- A guard over thin sensor leads that cross a liquid-cooled copper plate. It keeps sagging hoses off them.
- Datum: plate's top face z 0; strap's centre x 0, y 0. The leads run along x.
- Leads: one pair at y 21, one at y −28, up to 10 above the plate.
- The plate offers two M3 threads, at y ±36.5, and ends at y ±43.
- Spring screws stand in the plate beside the strap, their heads 17 from its centre line.
- The lowest hose overhead passes at about z 40. Load: a filled hose at rest, under 5 N.
- Coolant may drip here.
- Two in each server, 2,000 a year.

A hat-shaped strip spans both pairs of leads and stands on the plate's two threads. I make it in stainless 304, because drips would attack the bare cut edges of galvanised sheet. It is punched and countersunk on a turret, then folded with four bends.

The strip is 14 wide and 1.21 thick, so it stays clear of the spring screws. The legs stand 59.6 apart inside, just outside the leads. The top is 28 above the plate, about 12 below the hose.

With 5 N in the middle, taken as simply supported, the moment is 5 × 60 / 4 = 75 N·mm. The section modulus is 14 × 1.21² / 6 = 3.4 mm³, so the stress is 22 MPa.

The feet reach y ±42 and end inside the plate's edge. Their holes are countersunk, so flush screws leave nothing for a hose or lead to catch on.

The model, in CadQuery:

```python
"""Switch strap."""

import cadquery as cq

T = 1.21
BRIDGE_H = 28
SWITCH_STRAP_PITCH = 73
WIDTH = 14
FOOT = 42
WALL = 31

# Hat section, with square corners
part = (
    cq.Workplane("YZ")
    .polyline([
        (-FOOT, 0),
        (T - WALL, 0),
        (T - WALL, BRIDGE_H - T),
        (WALL - T, BRIDGE_H - T),
        (WALL - T, 0),
        (FOOT, 0),
        (FOOT, T),
        (WALL, T),
        (WALL, BRIDGE_H),
        (-WALL, BRIDGE_H),
        (-WALL, T),
        (-FOOT, T),
    ])
    .close()
    .extrude(WIDTH / 2, both=True)
)

# Bends: inside radius of one thickness, then the outside
part = part.edges("|X and (not (<Z or >Z or <Y or >Y))").fillet(T)
part = part.edges("|X and (<Z or >Z) and (not (<Y or >Y))").fillet(2 * T)

# Holes for flush screws, countersunk 120 degrees
part = (
    part.copyWorkplane(cq.Workplane("XY", origin=(0, 0, T)))
    .pushPoints([(0, -SWITCH_STRAP_PITCH / 2), (0, SWITCH_STRAP_PITCH / 2)])
    .cskHole(3.3, 6, 120)
)

result = part
```
